- Job: stop a light electronics tray (about 1 kg) from tipping forwards while it is drawn out of a rack unit, up to 120 mm.
- Heights count from the unit's underside, distances inwards from the inner face of the steel side wall, depths from the front plates' rear face.
- Tray: its side wall is 1.5 mm thick, with the outer face 26.5 mm from the unit's wall and the top edge 124.5 mm high. When home it runs from 27 to 225 mm deep. It slides straight forwards.
- On the unit's wall, a rail stands inwards up to 119 mm high; above that the wall is free to 170 mm.
- A loop of moving cable begins 41 mm from the wall.
- Dry indoor air. One per unit, 1,000 a year.

The tray's top edge needs a ledge just above it, carried by the unit's wall. One fold in 1.5 mm galvanised steel gives both, punched and bent without special tools.

The ledge's underside is at 125 mm, 0.5 mm above the tray, so the tray slides freely but can hardly tilt. It reaches 32.5 mm inwards: past the tray's wall by 4.5 mm, and still short of the cable loop. The other leg stands 15 mm up the wall, above the rail, and takes three 3.2 mm rivets.

It runs from 20 to 260 mm deep. With the tray drawn 120 mm, the rear end of its wall is at 105 mm, so 85 mm still lies under the ledge.

The model, in CadQuery:

```python
"""Control guide. Keeps the control tray from tipping.

x = 0 is the middle of the unit: the side wall's inner face lies at x = -222.5, and +x points inwards.
y is the depth and z the height, as in the brief.
"""

import cadquery as cq

HALF = 224
T = 1.5
CONTROL_TRAY_X = (-196, -84)
CONTROL_WALL_TOP = 124.5

GUIDE_RIVETS = [(y, 132.5) for y in (82, 164, 246)]

under = CONTROL_WALL_TOP + 0.5
left, right = T - HALF, CONTROL_TRAY_X[0] + 6

# Sheet folded at a right angle, inside radius T
guide = (
    cq.Workplane("XZ", origin=(0, 20, 0))
    .polyline([
        (left, under + 15),
        (left, under),
        (right, under),
        (right, under + T),
        (left + T, under + T),
        (left + T, under + 15),
    ])
    .close()
    .extrude(-240)
    .edges("|Y")
    .edges(cq.selectors.NearestToPointSelector((left + T, 140, under + T)))
    .fillet(T)
    .edges("|Y")
    .edges(cq.selectors.NearestToPointSelector((left, 140, under)))
    .fillet(2 * T)
)

rivet_holes = (
    cq.Workplane("YZ", origin=(-HALF, 0, 0))
    .pushPoints(GUIDE_RIVETS)
    .circle(3.3 / 2)
    .extrude(2 * T)
)

result = guide.cut(rivet_holes)
```
